- Left side member of the top section of an attic ladder that stands at 68 degrees.
- Datum: x = 0 at the upper end, running down; z = 0 at the back edge.
- Four level treads, 82 x 28, centred at x = 70, 320, 570 and 820, z = 41. Their shoulders are 358 mm apart across the ladder; each tenon is 56 x 22 x 14, flush with the tread's underside.
- The next section butts at x = 1000 and folds about a rivet at (1000, 82), whose closing head, 9 mm across, reaches 2.4 mm inward from the outer face.
- Steel fittings lie on the outer faces, 400 mm apart. They need M6 threads at (967, 63), (894, 21), (140, 19) and (840, 19), which must stay tight as the loft dries and dampens.
- Load: 281 N square to the stile, midway between supports 0.98 m apart, with 700 N of thrust; half as much again without damage.
- 20,000 a year.

Planed spruce, 21 x 82 x 1000 with 2 mm rounded edges, fills the space between tread shoulders and fittings. It is crosscut, routed and drilled.

The tread mortises are blind, 14.5 mm deep, which leaves 6.5 mm of unbroken wood outside. They are tilted so that the treads stand level. Each is 62 mm long with 3 mm corner radii, so the square tenon clears the round corners. At a mortise the section modulus is about 17,400 mm³, and 281 x 980/4 = 69 N m gives 4 MPa.

Threads in wood would work loose. Each bolt hole is 8.9 mm for a ribbed 9 mm sleeve nut, with a seat 17.5 mm across and 3 mm deep on the inside for its head. The 18 mm sleeve reaches the outer face, so the bolt clamps it against the steel fitting and not against the wood.

The lower front corner is cut off by 7 mm to clear the rivet.

The model, in CadQuery:

```python
"""Top stile left. The inner face lies on y = 0. The upper end is x = 0, and the stile runs down toward -x."""

from math import cos, radians, sin
import cadquery as cq

SLOPE = 68
PLAY = 0.5
SLEEVE_HOLE = 8.9
SLEEVE_L = 18
SLEEVE_SEAT = 17.5
GLUE_GAP, SEAT_R = 0.2, 3  # play and corner radius of the mortises
STILE_T = 21
STILE_D = 82
STILE_R = 2
STILE_L = 1000
TREAD_T = 28
TREAD_FIRST = 70
TREAD_PITCH = 250
TREADS = 4
TREAD_X = [-TREAD_FIRST - i * TREAD_PITCH for i in range(TREADS)]
TENON_W = 56
TENON_T = 22
TENON_L = 14
MORTISE_L, MORTISE_W, MORTISE_DEEP = TENON_W + 2 * SEAT_R, TENON_T + GLUE_GAP, TENON_L + PLAY
STRAP_BOLTS = (38, 122)
STRAP_ANGLE = 30
RIVET_ROOM = 7  # the stiles' corners are cut off under the rivets
BRACKET_XS = (-140, -840)
BRACKET_BOLT_Z = 19

strap_bolts = [
    (-STILE_L + reach * cos(radians(STRAP_ANGLE)), STILE_D - reach * sin(radians(STRAP_ANGLE)))
    for reach in STRAP_BOLTS
]
# x and z of all the bolts in a stile.
stile_bolts = strap_bolts + [(x, BRACKET_BOLT_Z) for x in BRACKET_XS]

stile = (
    cq.Workplane("YZ")
    .rect(STILE_T, STILE_D, centered=False)
    .extrude(-STILE_L)
    .edges("|X")
    .fillet(STILE_R)
)

mortise = (
    cq.Workplane("XZ")
    .center(0, (MORTISE_W - TREAD_T) / 2)
    .rect(MORTISE_L, MORTISE_W)
    .extrude(-MORTISE_DEEP)
    .edges("|Y")
    .fillet(SEAT_R)
    .rotate((0, 0, 0), (0, 1, 0), SLOPE)
)
for x in TREAD_X:
    stile = stile.cut(mortise.translate((x, 0, STILE_D / 2)))

rivet_corner = (
    cq.Workplane("XZ")
    .center(-STILE_L, STILE_D)
    .polygon(4, 2 * RIVET_ROOM)
    .extrude(-STILE_T)
)
stile = stile.cut(rivet_corner)

result = (
    stile.copyWorkplane(cq.Workplane("XZ"))
    .pushPoints(stile_bolts)
    .cboreHole(SLEEVE_HOLE, SLEEVE_SEAT, STILE_T - SLEEVE_L)
)
```
